- Dark field behind the mist knob on the front of a disinfection robot. It also covers a locating hole beside the knob's potentiometer.
- Datum: potentiometer axis, on the housing's outer face.
- The panel's seat is flat, 0.5 mm below that face. The housing's rim will follow the panel's outline.
- The flat part of the housing's front reaches 155 mm to either side, 55 mm up and 60 mm down.
- Potentiometer: 10 mm threaded bush standing 7 mm out of the face. Its nut, 16 mm across flats and 5 mm high, tightens on the panel.
- Hole to cover: 3.3 mm, centred 10.5 mm to the side.
- Knob: 48 mm, its skirt 2 mm above the face.
- Wiped with disinfectant. 1,000 a year.

A flat pane needs no mould, so it is cut by laser from dark acrylic sheet, which leaves a clean edge. The cut also leaves that edge under tension, and a disinfectant with alcohol in it would craze it. So the panes are annealed after cutting, for two hours at 75 °C with slow cooling, before they are bonded. It is bonded to its seat, and the potentiometer's nut holds it as well.

Thickness is the size that matters. At 2 mm, on a seat 0.5 mm deep, the front stands 1.5 mm out of the housing. The nut then ends at 6.5 mm, inside the bush's 7 mm, and the knob's skirt turns 0.5 mm clear of the pane. Sheet and bond both eat into these gaps. Cast sheet of 2 mm may be 0.6 mm over, and the knob would rub. So the pane is cut from extruded sheet, which keeps to 0.2 mm, and bonded with tape no thicker than 0.1 mm: at worst 0.2 mm is left at the skirt, and the nut ends at 6.8 mm.

The outline is 129 x 90 mm with R2 corners, which stays on the flat part of the front and leaves room for the rim. The one hole is 10.5 mm, 0.25 mm clear of the bush all round, so the thread doesn't press on the acrylic. The locating hole beside it stays covered.

The model, in build123d:

```python
"""Control panel. z = 0 is its back, on the seat, 0.5 mm below the housing's outer face; +z points out of the housing."""

import math
from build123d import *

PANEL_W = 129
PANEL_H = 90
PANEL_T = 2
CUT = Mode.SUBTRACT


def level(z):
    return Plane.XY.offset(z)


def raise_up(sketch, plane, amount, taper, mode):
    """Extrudes along the plane's normal, or against it; a positive taper narrows on the way."""
    for face in sketch.faces():
        way = plane.z_dir * math.copysign(1, amount)
        extrude(face if face.normal_at().dot(way) > 0 else -face, abs(amount), taper=taper, mode=mode)


def pad(plane, us, vs, amount, radius=0, taper=0, mode=Mode.ADD):
    """A rectangle from us[0] to us[1] and vs[0] to vs[1], with round corners, extruded."""
    with BuildSketch(plane) as outline:
        with Locations((sum(us) / 2, sum(vs) / 2)):
            if radius:
                RectangleRounded(us[1] - us[0], vs[1] - vs[0], radius)
            else:
                Rectangle(us[1] - us[0], vs[1] - vs[0])
    raise_up(outline.sketch, plane, amount, taper, mode)


def rounds(plane, spots, d, amount, taper=0, mode=Mode.ADD):
    """Bosses or pins of diameter d on the plane; a positive taper narrows them on their way."""
    way, far = plane.z_dir * math.copysign(1, amount), d / 2 - abs(amount) * math.tan(math.radians(taper))
    with Locations(*[Plane(plane.from_local_coords(spot), z_dir=way).location for spot in spots]):
        if taper:
            Cone(d / 2, far, abs(amount), align=(Align.CENTER, Align.CENTER, Align.MIN), mode=mode)
        else:
            Cylinder(d / 2, abs(amount), align=(Align.CENTER, Align.CENTER, Align.MIN), mode=mode)


def holes(plane, spots, d, amount, taper=0):
    rounds(plane, spots, d, amount, taper, CUT)


MIDDLE = [(0, 0)]


def both(size, middle=0):
    return (middle - size, middle + size)


with BuildPart() as panel:
    pad(level(0), both(PANEL_W / 2), both(PANEL_H / 2), PANEL_T, radius=2)
    holes(level(0), MIDDLE, 10.5, PANEL_T)

result = panel.part
```
